Background: a small motor stands upright on the lid of a toy's gearbox, and something has to hold it down and keep it from turning. Datum: the motor's axis at the lid's top face.

- Motor: 25 mm high. The lower 20 mm is the can, 20.1 mm in diameter with flats 15.1 mm apart, facing ±y; the upper 5 mm is an end cap, 0.5 mm smaller all round. The lid centres the motor's lower end.
- On top are a rear bearing, 6.1 mm across, and two terminals at x ±6.6, 3 mm high. Leads and a capacitor are soldered to them after fitting.
- Two gearbox screws, 2.6 x 8 mm, at (±20.8, 5.6), also close the lid, which is 1.5 mm thick. They need at least 5 mm of thread below it.
- Motor stall torque: about 1.5 mN m. Motor mass: 17 g, in a toy that gets dropped.
- The motor must be replaceable.

We need 100,000 a year.

A strap over the top would hold the motor down but leave it free to lean in a drop. A hood supports it over its full height, and the can's flats stop it from turning. At 1.5 mN m that is no load to speak of.

The hood is injection moulded in ABS, 1.5 mm thick. Inside, it narrows by 0.33 mm a side over 25 mm, and so clears the can by 0.35 mm at the foot and 0.09 mm at the can's upper edge, 20 mm up. That gives the core its draft, lets the hood slip on easily and still centres the motor's upper end. A slot of 17.2 x 8.1 mm in the roof leaves the bearing and terminals open for soldering.

It borrows the two lid screws. Its lugs are only 1.3 mm thick, so 8 - 1.3 - 1.5 = 5.2 mm of thread is left in the gearbox. A lug that thin would bend when the motor jerks upward, so a gusset ties each one to the hood, which it meets up to 7.3 mm above the lid.

CAD program (CadQuery, mm):

```python
"""Motor cap. A hood over the motor, about its axis; it stands on the lid."""

import math
import cadquery as cq

THIN = 1.5  # small shells and inner pieces
RIB = 1.2
COVE = THIN / 2
CLEAR = 2.9
BOSS = 5.4
WELL = 5.4
MODULE = 0.5
PINION_TEETH, GEAR_TEETH, CLUTCH_TEETH = 10, 30, 40
GEAR_WAYS = (183, 288, 340)  # from the drive shaft to the second gear, on to the first, on to the motor
CASE_SCREWS = [(20.8, -8), (18.7, 9.5)]  # x, y from the drive shaft, and their mirror images; the first pair also holds the motor's cap
CAP_LUG_T, CAP_GUSSET = 1.3, 8
MOTOR_D = 20.1
MOTOR_FLATS = 15.1
MOTOR_L = 25
MOTOR_BOSS_D = 6.1
MOTOR_TAB_X = 6.6
MOTOR_CORNER = 1.5


def polar(radius, degrees):
    return cq.Vector(radius * math.cos(math.radians(degrees)), radius * math.sin(math.radians(degrees)), 0)


SECOND_GEAR_AT = polar(MODULE * (CLUTCH_TEETH + PINION_TEETH) / 2, GEAR_WAYS[0])
FIRST_GEAR_AT = SECOND_GEAR_AT + polar(MODULE * (GEAR_TEETH + PINION_TEETH) / 2, GEAR_WAYS[1])
MOTOR_AT = FIRST_GEAR_AT + polar(MODULE * (GEAR_TEETH + PINION_TEETH) / 2, GEAR_WAYS[2])


def both_sides(points):
    return [(side * x, *rest) for x, *rest in points for side in (-1, 1)]


def motor_outline(grow, z=0):
    """The can's round sides and flats, with rounded corners, at height z."""
    radius, flat = MOTOR_D / 2 + grow, MOTOR_FLATS / 2 + grow
    reach = MOTOR_D / 2 - MOTOR_CORNER  # from the axis to the centre of a corner's arc
    y = MOTOR_FLATS / 2 - MOTOR_CORNER
    x = math.sqrt(reach**2 - y**2)
    side_x, side_y = x * radius / reach, y * radius / reach
    return (
        cq.Workplane("XY", origin=(0, 0, z))
        .moveTo(-x, flat)
        .lineTo(x, flat)
        .tangentArcPoint((side_x, side_y), relative=False)
        .threePointArc((radius, 0), (side_x, -side_y))
        .tangentArcPoint((x, -flat), relative=False)
        .lineTo(-x, -flat)
        .tangentArcPoint((-side_x, -side_y), relative=False)
        .threePointArc((-radius, 0), (-side_x, side_y))
        .tangentArcPoint((-x, flat), relative=False)
        .close()
        .val()
    )


lugs = [cq.Vector(*at, 0) - MOTOR_AT for at in both_sides(CASE_SCREWS[:1])]

hood = cq.Workplane(
    obj=cq.Solid.makeLoft([motor_outline(THIN + 0.4), motor_outline(THIN, MOTOR_L + THIN)], True)
)
hood = hood.faces(">Z").edges().fillet(COVE + THIN)

room = cq.Workplane(obj=cq.Solid.makeLoft([motor_outline(0.35), motor_outline(0.02, MOTOR_L)], True))
room = room.faces(">Z").edges().fillet(COVE)

cap = hood
for lug in lugs:
    # a gusset on each lug
    rims = [
        cq.Wire.makePolygon(
            [cq.Vector(0, -half, z), cq.Vector(end, -half, z), cq.Vector(end, half, z), cq.Vector(0, half, z)],
            close=True,
        )
        for end, half, z in (
            (lug.Length - WELL / 2, RIB / 2 + 0.1, CAP_LUG_T),
            (MOTOR_D / 2 + 1, RIB / 2, CAP_GUSSET),
        )
    ]
    arm = (
        cq.Workplane("XY")
        .center(lug.Length / 2, 0)
        .slot2D(lug.Length + BOSS + 0.8, BOSS + 0.8)
        .extrude(CAP_LUG_T)
        .union(cq.Workplane(obj=cq.Solid.makeLoft(rims, True)))
        .rotate((0, 0, 0), (0, 0, 1), math.degrees(math.atan2(lug.y, lug.x)))
    )
    cap = cap.union(arm)

cap = cap.cut(room)
cap = cap.cut(  # for the rear bearing and the terminals
    cq.Workplane("XY", origin=(0, 0, MOTOR_L))
    .slot2D(2 * MOTOR_TAB_X + 4, MOTOR_BOSS_D + 2)
    .extrude(THIN)
)
cap = cap.cut(
    cq.Workplane("XY")
    .pushPoints([(lug.x, lug.y) for lug in lugs])
    .circle(CLEAR / 2)
    .extrude(THIN)
)

result = cap
```
